I need the right-hand bracket that joins a fold-down door to a fibre wall box and stops it at 112 degrees.

Datum: the pivot axis, at the bracket's outer face, door shut and upright. The pivot is an 8 mm rivet between washers up to 16 mm across; its shoulder will be cut to suit you. The door's inner face is 12 mm in front. It carries M4 studs 10 mm inboard, 16 and 30 mm above the pivot, and must be adjustable on them.

The stop is an 8 mm steel pin in the box side, 13 mm behind the pivot and 2.5 above. Behind the pivot, the floor leaves 16 mm free. The floor's front lip, from 8.5 mm inboard, reaches 4.5 above the pivot.

Worst load: 3.4 N m on this bracket, door open. Dry rooms. 2,000 a year.

One angle does both jobs: an ear in the plane of the side and a foot on the door. Laser-cut S235, 2.5 mm thick, then bent, tumbled and zinc-plated.

The stop sets the ear's shape. At 112 degrees a nose, 15 mm long from the pivot, lies under the pin and stays 1 mm clear of the floor. A plain edge would touch the pin along a line, so I cut a cradle of 4.1 mm radius. It bears on about 14 mm². 3.4 N m over 13 mm is 260 N, or 19 MPa.

The eye has 8 mm radius round an 8.2 mm bore, which leaves play for the zinc.

The foot is 19 wide and 28 high. It starts 8 mm above the pivot and so passes 3.5 mm over the floor's lip. Its 4.8 mm holes let the door shift 0.4 mm on the studs, enough to set it square.

CAD program (FreeCAD, mm):

```python
"""Right hinge. Origin: on the pivot, in the outer face of the ear."""

from math import cos, radians, sin
import FreeCAD as App
import Part
from FreeCAD import Vector

RELIEF = 1  # corner reliefs reach this far past the bends
SEAM = 0.5
OPEN = 112
PIVOT_IN = 12
HINGE_T, HINGE_FROM, HINGE_TO, HINGE_FOOT, HINGE_EAR, EYE_R = 2.5, 8, 36, 19, 14, 8
HINGE_STUD_IN, HINGE_STUDS, HINGE_HOLE = 10, (16, 30), 4.8  # M4 studs and nuts in wide holes, so that the door can be set
STOP_BACK = 13
STOP_UP = 2.5
STOP_D = 8
NOSE_L, CRADLE = 15, 2.5
PIVOT_D = 8
EYE_PLAY = 0.2
X = Vector(1, 0, 0)
Y = Vector(0, 1, 0)


def flange(corner, inward, leg, length, height, t):
    """A square bend with its leg, about the middle of the edge where the outer faces meet."""
    outer, inner = 2 * t - 2 * t * cos(radians(45)), 2 * t - t * cos(radians(45))
    along = inward.cross(leg) * length
    start = corner - along * 0.5

    def at(u, v):
        return start + inward * u + leg * v

    profile = Part.Wire([
        Part.LineSegment(at(0, height), at(0, 2 * t)).toShape(),
        Part.Arc(at(0, 2 * t), at(outer, outer), at(2 * t, 0)).toShape(),
        Part.LineSegment(at(2 * t, 0), at(2 * t, t)).toShape(),
        Part.Arc(at(2 * t, t), at(inner, inner), at(t, 2 * t)).toShape(),
        Part.LineSegment(at(t, 2 * t), at(t, height)).toShape(),
        Part.LineSegment(at(t, height), at(0, height)).toShape(),
    ])
    return Part.Face(profile).extrude(along)


def opened(x, y):
    """A point of the ear, turned back by the opening angle."""
    c, s = cos(radians(OPEN)), sin(radians(OPEN))
    return (x * c + y * s, y * c - x * s)


length, middle = HINGE_TO - HINGE_FROM, (HINGE_TO + HINGE_FROM) / 2
root, edge, front = 2 * HINGE_T - PIVOT_IN, HINGE_EAR - PIVOT_IN, SEAM - PIVOT_IN
top, under = STOP_UP - STOP_D / 2 + CRADLE, (front - NOSE_L * cos(radians(OPEN))) / sin(radians(OPEN))
nose = [opened(*p) for p in ((NOSE_L, under), (NOSE_L, top), (STOP_BACK - STOP_D / 2, top), (EYE_R / 2, EYE_R / 2))]  # as it lies under its stop pin

outline = [*nose, (EYE_R, 0), (edge, 2.5 * EYE_R), (edge, HINGE_TO), (root, HINGE_TO), (root, HINGE_FROM - RELIEF), (front, 0)]
points = [Vector(0, y, z) for y, z in outline]
ear = Part.Face(Part.makePolygon(points + points[:1])).extrude(X * -HINGE_T)
corner = Vector(-HINGE_T / 2, edge, HINGE_TO)
ear = ear.makeFillet(4, [e for e in ear.Edges if e.CenterOfMass.distanceToPoint(corner) < 0.001])
ear = ear.fuse(Part.makeCylinder(EYE_R, HINGE_T, Vector(-HINGE_T, 0, 0), X))

pivot = Part.makeCylinder((PIVOT_D + EYE_PLAY) / 2, 2 * HINGE_T, Vector(-HINGE_T, 0, 0), X)
stop = Part.makeCylinder(
    (STOP_D + EYE_PLAY) / 2, 2 * HINGE_T, Vector(-HINGE_T, *opened(STOP_BACK, STOP_UP + EYE_PLAY / 2)), X
)

foot = flange(Vector(0, -PIVOT_IN, middle), Y, X * -1, length, HINGE_FOOT, HINGE_T)
foot = foot.makeFillet(1.5, [
    e for e in foot.Edges
    if abs(e.CenterOfMass.x + HINGE_FOOT) < 0.001 and abs(e.CenterOfMass.z - middle) > 1
])

studs = [
    Part.makeCylinder(HINGE_HOLE / 2, 2 * HINGE_T, Vector(-HINGE_STUD_IN, -PIVOT_IN - HINGE_T, z), Y)
    for z in HINGE_STUDS
]

result = ear.cut(pivot).cut(stop).fuse(foot).cut(studs).removeSplitter()
Part.show(result)
```
